On each side of a pallet robot a rocking arm carries the front castor. This cross plate braces the chassis there and also limits the arm's swing.

Datum: the chassis wall's outer face (x = 0) and the floor plate's top (z = 0).
- The plate is welded to the wall, to the floor plate and to a top plate at z = 205.
- The floor plate is 6 mm S235, its underside 30 mm above the ground. Outside the wall it overhangs freely, and a hole for the castor starts 5.5 mm in front of this plate. Inside the wall, a cross wall stands on it in line with this plate.
- The arm's pivot runs along x at z = 104, 275 mm behind this plate's middle. The arm may swing 2.5° each way.
- Where the level arm passes, it fills z = 19 to 84. Its top is about 106 mm wide and centred at x = 93; its underside is 50 mm wide, centred at x = 97.
- The arm is fitted and removed sideways, from outside.
- A side cover's inner face is at x = 207, down to z = 72. It needs backing.
- A motor cable passes near the wall at about z = 160.
- Stop load: 4.3 kN, up or down.
- 100 a year.

The arm has to enter from outside, so its opening becomes a slot that is open at the outer end. The slot's two edges can then serve as the stops, though the lower one needs a bar under the floor plate.

At the plate's far face, 277.5 mm from the pivot, 2.5° moves the arm 12.1 mm. That puts the slot's edges at z = 6.8 and 96.1. The upper edge first meets the arm's 106 mm width along a line; once that has bedded in over the 5 mm thickness, 4.3 kN gives 8 MPa. The lower edge is a strip lying on the floor plate, which is too weak to back it: 4.3 kN at 97 mm from the wall is 417 N·m, and even spread over 200 mm of the 6 mm plate that gives 350 MPa, where S235 yields at 235. So the floor plate's designer is asked for a 100 x 12 mm S235 bar, welded under the floor plate from 110 mm inside the wall to x = 150, its front edge in line with this plate's front face. The bar alone carries the load at 174 MPa, and leaves 18 mm above the ground. This plate's lower tab is 5 mm long and ends 1 mm short of the floor plate's underside, so the bar lies flat. Without the bar, the lower stop can't take its load.

For the plate itself 5 mm S235, laser-cut, is enough, and one tab at top and bottom locates it. Above the slot the plate runs out to x = 206.5, half a millimetre from the side cover, and backs it. A notch at the wall lets the motor cable through.

CAD program (FreeCAD, mm):

```python
"""Front outrigger. The rocker slides in between its jaws, which are the rocker's stops.

Drawn flat: x runs outward from the robot's middle, so the wall's outer face is at x = 190; y is the height above the floor plate's top.
"""

import math
import FreeCAD as App
import Part
from FreeCAD import Vector

HALF_W = 400
DECK_Z, COVER_Z = 250, 108  # top and lower edge of the covers, above the ground
SKIN = 3
SEAM = 0.5
FLOOR_Z, FRAME_T, WALL_T = 30, 6, 5
FLOOR_TOP, FRAME_TOP = FLOOR_Z + FRAME_T, DECK_Z - SKIN
FRAME_UNDER = FRAME_TOP - FRAME_T
WALL_H = FRAME_UNDER - FLOOR_TOP
BEAM_X = 187.5  # middle of the chassis wall's thickness, from the robot's middle
BULKHEAD_Y, OUTRIGGER_Y, RIB_X = 662.5, 462.5, 345
TAB_L = 40
TAB_H = 5
OUTRIGGER_TAB = 290
CASTOR_Y = (BULKHEAD_Y + OUTRIGGER_Y) / 2
CASTOR_H = 105
WALL_FACE = BEAM_X + WALL_T / 2
ROCKER_Y, ROCKER_Z, ROCKER_SWING = -CASTOR_Y / 3, 140, 2.5
BOX = 50
CASTOR_SEAT_T = 15
JAW_ROOT = 215


def window(xs, ys, radius=12):
    block = Part.makeBox(xs[1] - xs[0], ys[1] - ys[0], WALL_T, Vector(xs[0], ys[0], 0))
    return block.makeFillet(radius, [e for e in block.Edges if e.BoundBox.ZLength > WALL_T / 2])


def wall_blank(start, end, tabs):
    """A wall from the floor plate to the top frame, with its tabs."""
    wall = Part.makeBox(end - start, WALL_H, WALL_T, Vector(start, 0, 0))
    return wall.multiFuse([Part.makeBox(TAB_L, WALL_H + 2 * TAB_H, WALL_T, Vector(x - TAB_L / 2, -TAB_H, 0)) for x in tabs])


def outrigger_blank():
    tip, low = HALF_W - SKIN - SEAM, COVER_Z - FLOOR_TOP + 6
    wall = wall_blank(WALL_FACE, RIB_X, [OUTRIGGER_TAB])
    points = [(RIB_X, low - 20), (tip, low), (tip, WALL_H - 6), (tip - 6, WALL_H), (RIB_X, WALL_H)]  # backs the side cover
    outline = Part.makePolygon([Vector(x, y, 0) for x, y in points + points[:1]])
    return wall.fuse(Part.Face(outline).extrude(Vector(0, 0, WALL_T))).removeSplitter()


def jaw_height(z, swing):
    """Where a level face of the rocker meets the front outrigger at the end of its swing."""
    reach, angle = OUTRIGGER_Y + WALL_T / 2 + ROCKER_Y, math.radians(swing)
    return ROCKER_Z - FLOOR_TOP + (z - ROCKER_Z) / math.cos(angle) - reach * math.tan(angle)


rib = outrigger_blank()
rib = rib.cut(window((JAW_ROOT, HALF_W + 20), (jaw_height(CASTOR_H - BOX, ROCKER_SWING), jaw_height(CASTOR_H + CASTOR_SEAT_T, -ROCKER_SWING))))
rib = rib.cut(window((WALL_FACE - 20, 250), (135, 185)))  # the lift motor's lead

result = rib.removeSplitter()
Part.show(result)
```
